- Job: the rod by which a fitter turns a bench vise's screw. It slides through the screw's head to give a long lever on either side, and must not fall out.
- Screw head: 25 mm across, with a 12.5 mm cross hole through its middle.
- 200 N at the rod's end should give at least 28 N m about the screw.
- It is also the vise's overload guard: it should bend at about 55 N m about the screw, before the castings are at risk. A bent rod is cheap to replace.
- Bare hands, oil and filings; dry indoor air.
- 4,000 a year.

This rod has to be weak by design. At 12 mm it slides in the 12.5 mm hole, and in mild cold-heading steel, C10C, with a yield of about 300 MPa, it bends at 170 mm³ x 300 MPa = 51 N m beside the head. About the screw's axis that is 55 N m.

The length of 175 mm follows from the lever. Slid fully across, the middle of the end knob is 146 mm from the screw, so 200 N gives 29 N m.

Both ends are upset to 15 mm over a length of 10 mm, which is enough to stop at the hole and comfortable in the palm. A short cone leads into each, and the edges are rounded to 1.5 mm. One end is formed first; the other only after the rod is through the head, so the steel must be ductile. Rod and screw are then zinc plated together.

The part in OpenSCAD (millimetres):

```openscad
// Handle. A rod with two upset ends.

$fn = 96;

HANDLE_D = 12;
HANDLE_L = 175;
KNOB_D = 15;
KNOB_L = 10;
FILLET = 1.5;

r = HANDLE_D / 2;
knob = KNOB_D / 2;
end = HANDLE_L / 2;
neck = end - KNOB_L - (knob - r);

// runs past the axis, so that only the corners off the axis are rounded
half = [[r, neck], [knob, end - KNOB_L], [knob, end], [-knob, end]];
profile = concat(
    [for (i = [len(half) - 1 : -1 : 0]) [half[i][0], -half[i][1]]],
    half
);

// rounds the inner corners, then the outer ones
module rounded(f) {
    offset(r = f) offset(delta = -f)
        offset(r = -f) offset(delta = f)
            children();
}

// the half section (r, z), with the corners that lie off the axis rounded
module section() {
    intersection() {
        rounded(FILLET) polygon(profile);
        translate([0, -end - 1]) square([knob + 1, HANDLE_L + 2]);
    }
}

rotate_extrude() section();
```
